- Sits inside the stem of a small boat, between the 3 mm plastic skin and the nut of the bow eye.
- Datum: the eye's axis where it meets the outer skin. The axis points forward and 33° below level, square to the stem.
- The stem's inside is rounded across to a radius of about 50 mm and is nearly straight along the keel line.
- Outside, the eye's shoulder stands 3 mm off the skin, and the centre of its ring 21 mm. Its M8 thread is 30 mm long.
- The nut is closed, 15 mm deep, and has a flat plate 30 mm across.
- Towing pulls the eye level and forward with 300 N.
- The boat, 54 kg, is lifted by this eye and two at the stern. This one carries up to half, 265 N upward.
- Above the water, but in damp air. 20 a year.

A flat nut plate inside a rounded stem would bear only on its two edges and dent the skin. This block turns the curve into a flat seat: one face follows the stem's inside, the other is square to the eye.

Of the 300 N tow, 300 x cos 33° = 252 N pulls along the bolt. Over a 36 mm block with an 8.5 mm hole that is 0.26 MPa on the skin. The other 300 x sin 33° = 163 N pulls across the bolt, 21 mm off the skin, and tilts the eye with 3.4 N m. If the block alone took that, it would add 0.75 MPa at its edge, 1.0 MPa in all. Lifting presses the eye inward, and tilts it with 265 x cos 33° x 21 mm = 4.7 N m, which is also 1.0 MPa at the edge. The skin is ASA, which yields at about 40 MPa. The diameter also leaves 3 mm all round the nut's plate for glue.

The flat face lies 15 mm in from the outer skin, so the block is about 12 mm thick on its axis. The thread then reaches 12 mm into the nut and stops 3 mm short of its closed end.

Printing in PA12 gives the curved face at no extra cost, and nylon does not rot in a place nobody can inspect. The block is bonded in.

The model, in CadQuery:

```python
"""Bow block."""

import math
import cadquery as cq

WALL = 3
BOND = 0.1  # glue line
RUN_OUT = 30
HULL_ROWS = [  # the hull's sections: x, height on the centre line, half breadth RUN_OUT above the hull's upper edge (the sheer), and three numbers for how full the curve is
    (0, -112, 218, 0.8, 0.82, 0.05), (300, -150, 216, 0.8, 0.84, 0.05), (600, -181, 214, 0.82, 0.85, 0.05), (900, -197, 212, 0.85, 0.86, 0.05),
    (1200, -200, 208, 0.85, 0.86, 0.05), (1510, -200, 197, 0.8, 0.84, 0.06), (1800, -198, 181, 0.66, 0.78, 0.1), (2050, -184, 151, 0.5, 0.7, 0.18),
    (2225, -157, 112, 0.42, 0.64, 0.25), (2323, -118, 85, 0.4, 0.62, 0.28), (2381, -65, 60, 0.4, 0.62, 0.3), (2416, -2, 36, 0.4, 0.62, 0.3), (2424, 16, 28, 0.4, 0.62, 0.3)]
PLY = 12
EYE_HOLE = 8.5
BOW_EYE_X = 2385


def fair(rows, x):
    """The row at x, on smooth curves through all rows."""
    k = max(0, min(len(rows) - 2, sum(r[0] <= x for r in rows) - 1))

    def slope(i, j):
        a, b, c = rows[max(i - 1, 0)], rows[i], rows[min(i + 1, len(rows) - 1)]
        if a is b or b is c:
            return (c[j] - a[j]) / (c[0] - a[0])
        return ((b[j] - a[j]) * (c[0] - b[0]) / (b[0] - a[0]) + (c[j] - b[j]) * (b[0] - a[0]) / (c[0] - b[0])) / (c[0] - a[0])

    step = rows[k + 1][0] - rows[k][0]
    t = (x - rows[k][0]) / step
    return [(1 + 2 * t) * (1 - t) ** 2 * rows[k][j] + t * (1 - t) ** 2 * step * slope(k, j) + t * t * (3 - 2 * t) * rows[k + 1][j] + t * t * (t - 1) * step * slope(k + 1, j) for j in range(1, 6)]


def skin_point(rows, x, s, depth=0):
    """A point of the section at x, depth under the skin; s runs from 0 on the centre line to 1 past the sheer."""
    way = math.copysign(1, rows[0][1])

    def on(x, s):
        top, half, a, c, q = fair(rows, x)
        b1, b2, b3 = 3 * s * (1 - s) ** 2, 3 * s * s * (1 - s), s**3
        return cq.Vector(x, half * (a * b1 + c * b2 + b3), top - (top + way * RUN_OUT) * (q * b2 + b3))

    at = x
    for _ in range(6 if depth else 1):
        inward = (on(at + 0.1, s) - on(at - 0.1, s)).cross(on(at, s + 1e-4) - on(at, s - 1e-4)).normalized() * -way
        point = on(at, s) + inward * depth
        at += x - point.x
    return cq.Vector(x, point.y, point.z)


def skin_loft(rows, depth, stations):
    sections = []
    for x in stations:
        half = [skin_point(rows, x, k / 10, depth) for k in range(11)]
        points = [cq.Vector(x, -p.y, p.z) for p in half[:0:-1]] + half
        sections.append(cq.Wire.assembleEdges([cq.Edge.makeSpline(points, parameters=list(range(21))), cq.Edge.makeLine(points[-1], points[0])]))
    return cq.Solid.makeLoft(sections)


def hull_between(aft, fore, depth):
    """A short length of what lies within the hull, for the pieces that are bedded on it."""
    return skin_loft(HULL_ROWS, depth, [aft + (fore - aft) * k / 8 for k in range(9)])


def on_hull(x):
    """A place on the keel line; its z points outboard and its x forward."""
    along, across = (skin_point(HULL_ROWS, x + dx, ds) - skin_point(HULL_ROWS, x - dx, -ds) for dx, ds in ((1, 0), (0, 0.001)))
    return cq.Location(cq.Plane(skin_point(HULL_ROWS, x, 0), along, across.cross(along)))


BOW_EYE = on_hull(BOW_EYE_X)


def within_stem(depth):
    return hull_between(BOW_EYE_X - 45, BOW_EYE_X + 25, depth).moved(BOW_EYE.inverse)


result = (
    cq.Workplane("XY")
    .circle(18)
    .circle(EYE_HOLE / 2)
    .extrude(-(WALL + PLY))
    .intersect(within_stem(WALL + BOND))
)
```
